Pupils change the cell in this robot by hand, and sometimes put it in backwards. The part sits on a 1.6 mm thick circuit board and holds a 14500 cell, 14 × 50 mm and 19 g with a 5 × 1.2 mm button; the bay must also take 14.5 × 50.5 mm. From the board's 2.7 mm locating hole, two flat contacts stand at ±27.15 mm along the cell, each a 0.3 mm thick, 6 mm disc centred 8.4 mm up, with a 1 mm leg down to a soldered hole. Each is held by a 3 mm tubular rivet with a 4.5 mm head, 0.3 mm thick. A spring on the minus contact pushes the cell toward the plus one. A reversed cell must not touch the plus contact. Another board lies 30 mm above. Quantity: 10,000 a year.

The cell snaps in and out many times, so the clips must flex without cracking: polypropylene, injection moulded. Blades through the floor form the undersides of the clips, and two slides the rivet holes.

The bay is 14.9 mm wide. Two clips, 19.6 mm long, overlap the cell by 0.8 mm a side. Beside them the walls drop to 7 mm, below the cell's axis at 8.4 mm, so that fingers reach it. The floor is 1.4 mm, which puts the cell's axis level with the contacts.

At the plus end a ramp stands 0.1 mm proud of the rivet's head, so the button slides down past the contact's edge without catching. Two ribs beside it stand 0.6 mm proud. The button passes between them, but the flat end of a reversed cell stops on them.

A 2.5 mm peg enters the board and takes side loads off the soldered legs.

CAD program (FreeCAD, mm):

```python
"""Cell holder."""

import math
import FreeCAD as App
import Part
from FreeCAD import Vector

SIDES = (-1, 1)  # plus end, minus end
DRAFT = 0.5
SLOPE = math.tan(math.radians(DRAFT))
LEAD_IN = 0.3
DECK_T = 1.6
CELL_D = 14
HOLDER_L = 57
HOLDER_W = 17.2
HOLDER_H = 14.4
HOLDER_SIDE_H = 7
HOLDER_CORNER = 3.5
HOLDER_FLOOR, HOLDER_END, BAY_W = 1.4, 1.2, 14.9  # the bay takes the largest R6 size of IEC 60086, 14.5 x 50.5
HOLDER_PEG_D = 2.5
CELL_Z = HOLDER_FLOOR + CELL_D / 2
CLIP_L, CLIP_H, CLIP_BARB, CLIP_MOUTH, CLIP_LAND, CLIP_WINDOW, CLIP_CORNER = 19.6, 13.9, 0.8, 6.75, 0.8, 5, 1.8
LEAD_HOLE_D, LEAD_HOLE_AT = 1.6, (4.3, 3.5)
RIVET_WALL = 0.3
RIVET_HOLE = 3.1
RIVET_RECESS_D, RIVET_RECESS = 5.6, 0.35
CONTACT_D = 6
CONTACT_T = 0.3
CONTACT_SLOT = (1.8, 1.1)
CONTACT_Y = HOLDER_L / 2 - HOLDER_END - CONTACT_T / 2
CONTACT_FACE = CONTACT_Y - CONTACT_T / 2
PLUS_FACE = CONTACT_FACE - RIVET_WALL  # the rivet's head, on which the cell's button bears
RAMP_W, RAMP_PROUD, RAMP_Z, RAMP_WINDOW = 3, 0.1, CELL_Z + CONTACT_D / 2 + 0.2, 0.6  # leads the button over the contact's edge and the rivet's head
GUARD_X, GUARD_W, GUARD_PROUD, GUARD_H = 5.8, 1, 0.6, 13.4  # two ribs keep the flat end of a reversed cell off the plus contact


def drafted_box(width, length, height, slope, x=0, z=0):
    """A box centred on (x, 0) and standing at z, whose sides lean in by the slope."""
    w, l, d = width / 2, length / 2, slope * height
    box = Part.makeWedge(-w, 0, -l, -l + d, -w + d, w, height, l, l - d, w - d)
    return box.rotated(Vector(0, 0, 0), Vector(1, 0, 0), 90).translated(Vector(x, 0, z))


def prism_x(points, half_width):
    """A (y, z) profile extruded to both sides of the middle."""
    points = [Vector(-half_width, y, z) for y, z in points]
    face = Part.Face(Part.makePolygon(points + points[:1]))
    return face.extrude(Vector(2 * half_width, 0, 0))


def clip_point(point):
    return Vector(point[0], -CLIP_L, point[1])


def clip_line(*points):
    return Part.makePolygon([clip_point(p) for p in points]).Edges


def clip_arc(start, end, sagitta):
    """An arc that bulges to the right of the way from start to end."""
    dx, dz = end[0] - start[0], end[1] - start[1]
    k = sagitta / math.hypot(dx, dz)
    middle = ((start[0] + end[0]) / 2 + k * dz, (start[1] + end[1]) / 2 - k * dx)
    return Part.Arc(clip_point(start), clip_point(middle), clip_point(end)).toShape()


def clip_span():
    return drafted_box(2 * HOLDER_W, CLIP_L, HOLDER_H, SLOPE)


def clip_barb():
    x = CELL_D / 2 - CLIP_BARB
    return x, CELL_Z + math.sqrt((CELL_D / 2) ** 2 - x * x)


def clip_inside():
    """The clip's inner face, from the bay's wall up to the barb."""
    start, end, radius = (BAY_W / 2, CELL_Z), clip_barb(), BAY_W / 2
    half = math.hypot(end[0] - start[0], end[1] - start[1]) / 2
    return clip_arc(start, end, radius - math.sqrt(radius ** 2 - half ** 2))


def clip_pair(edges, limits):
    profile = Part.Face(Part.Wire(edges))
    one = profile.extrude(Vector(0, 2 * CLIP_L, 0)).common(limits)
    return [one, one.mirror(Vector(0, 0, 0), Vector(1, 0, 0))]


def clip_windows():
    """The rooms under the two clips, which blades of the mould reach through the floor."""
    edges = clip_line(clip_barb(), (CLIP_WINDOW, 0), (BAY_W / 2 + SLOPE * CELL_Z, 0), (BAY_W / 2, CELL_Z))
    return clip_pair(edges + [clip_inside()], clip_span())


def holder_clips():
    outer, crest = (HOLDER_W / 2 - SLOPE * CELL_Z, CELL_Z), (CLIP_MOUTH + CLIP_LAND, CLIP_H)
    dx, dz = crest[0] - outer[0], crest[1] - outer[1]
    turn = math.atan2(dz, dx) - math.atan2(1, -2 * SLOPE)
    edges = clip_line(crest, (CLIP_MOUTH, CLIP_H), clip_barb())  # leads the cell in
    edges.append(clip_inside())
    edges += clip_line((BAY_W / 2, CELL_Z), outer)
    edges.append(clip_arc(outer, crest, math.hypot(dx, dz) / 2 * math.tan(turn / 2)))

    foot, top = CLIP_L / 2, CLIP_L / 2 - SLOPE * CLIP_H
    side = prism_x([(-foot, 0), (foot, 0), (top, CLIP_H), (-top, CLIP_H)], HOLDER_W)
    corners = [e for e in side.Edges
               if e.CenterOfMass.z > CLIP_H - 0.01 and abs(e.CenterOfMass.y) > 1]
    return clip_pair(edges, side.makeFillet(CLIP_CORNER, corners))


def holder_end_holes(side):
    """Rivet hole, its recess and the lead hole in one end wall, which a slide forms."""
    y, inward = side * HOLDER_L / 2, Vector(0, -side, 0)
    rivet, lead = Vector(0, y, CELL_Z), Vector(LEAD_HOLE_AT[0], y, LEAD_HOLE_AT[1])
    hole = Part.makeCylinder(RIVET_HOLE / 2, HOLDER_END + 0.1, rivet, inward)
    lead_hole = Part.makeCylinder(LEAD_HOLE_D / 2, HOLDER_END + 0.1, lead, inward)
    recess = Part.makeCylinder(RIVET_RECESS_D / 2, RIVET_RECESS, rivet, inward)
    return [hole, lead_hole, recess]


def holder_bay():
    bay = drafted_box(BAY_W - SLOPE * CELL_D, 2 * bay_end(HOLDER_FLOOR), HOLDER_H, -SLOPE, z=HOLDER_FLOOR)
    edges = [e for e in bay.Edges
             if e.CenterOfMass.z < HOLDER_FLOOR + 0.01 and abs(e.CenterOfMass.x) > 1]
    return bay.makeFillet(0.5, edges)


def bay_end(z):
    """How far the end walls' inner faces stand from the middle, at that height."""
    return HOLDER_L / 2 - HOLDER_END - 0.03 + SLOPE * (z - HOLDER_FLOOR)


def holder_plus_end():
    """The ramp over the plus contact and the guard ribs beside it, all with sloping tops."""
    crest, guard, wall = PLUS_FACE - RAMP_PROUD, PLUS_FACE - GUARD_PROUD, HOLDER_L / 2 - HOLDER_END / 2
    ramp = prism_x([(-crest, RAMP_Z), (-bay_end(HOLDER_H), HOLDER_H), (-wall, HOLDER_H), (-wall, RAMP_Z)], RAMP_W / 2)
    guards = prism_x([(-guard + SLOPE * CELL_Z, HOLDER_FLOOR), (-guard, CELL_Z), (-bay_end(GUARD_H), GUARD_H),
                      (-wall, GUARD_H), (-wall, HOLDER_FLOOR)], HOLDER_W)
    ribs = [drafted_box(GUARD_W, 2 * HOLDER_L, GUARD_H, SLOPE, x, HOLDER_FLOOR) for x in (-GUARD_X, GUARD_X)]
    return [ramp] + [rib.common(guards) for rib in ribs]


def holder_floor_holes():
    """A slot for each contact's leg. The blade that forms the one at the plus end goes on up to the ramp's underside."""
    crest, wall = PLUS_FACE - RAMP_PROUD, bay_end(RAMP_Z)
    blade = prism_x([(RAMP_WINDOW - crest, 0), (-crest, RAMP_Z), (-wall, RAMP_Z), (-wall - SLOPE * RAMP_Z, 0)], RAMP_W / 2)
    width, length = CONTACT_SLOT
    slot = Part.makeBox(width, length, HOLDER_FLOOR, Vector(-width / 2, CONTACT_Y - CONTACT_T - length / 2, 0))
    return [blade, slot]


holder = drafted_box(HOLDER_W, HOLDER_L, HOLDER_H, SLOPE)
holder = holder.makeFillet(HOLDER_CORNER, [e for e in holder.Edges
                                           if e.CenterOfMass.z > HOLDER_H - 0.01 and abs(e.CenterOfMass.x) > 1])

# beside the clips the sides come down below the cell's middle, so that fingers reach it
half = [(CLIP_L / 2 - SLOPE * CELL_Z, CELL_Z), (CLIP_L / 2 - SLOPE * HOLDER_SIDE_H, HOLDER_SIDE_H),
        (bay_end(HOLDER_SIDE_H), HOLDER_SIDE_H), (bay_end(2 * HOLDER_H), 2 * HOLDER_H)]
holder = holder.cut(prism_x(half + [(-y, z) for y, z in reversed(half)], HOLDER_W))
holder = holder.cut(holder_bay()).removeSplitter()

peg = Part.makeCylinder(HOLDER_PEG_D / 2, DECK_T, Vector(0, 0, -DECK_T))
peg = peg.makeChamfer(LEAD_IN, [e for e in peg.Edges if e.CenterOfMass.z < -DECK_T + 0.01])
holder = holder.fuse(holder_clips() + holder_plus_end() + [peg]).removeSplitter()

holes = clip_windows() + holder_floor_holes()
for side in SIDES:
    holes += holder_end_holes(side)
for hole in holes:
    holder = holder.cut(hole)

result = holder.removeSplitter()
Part.show(result)
```
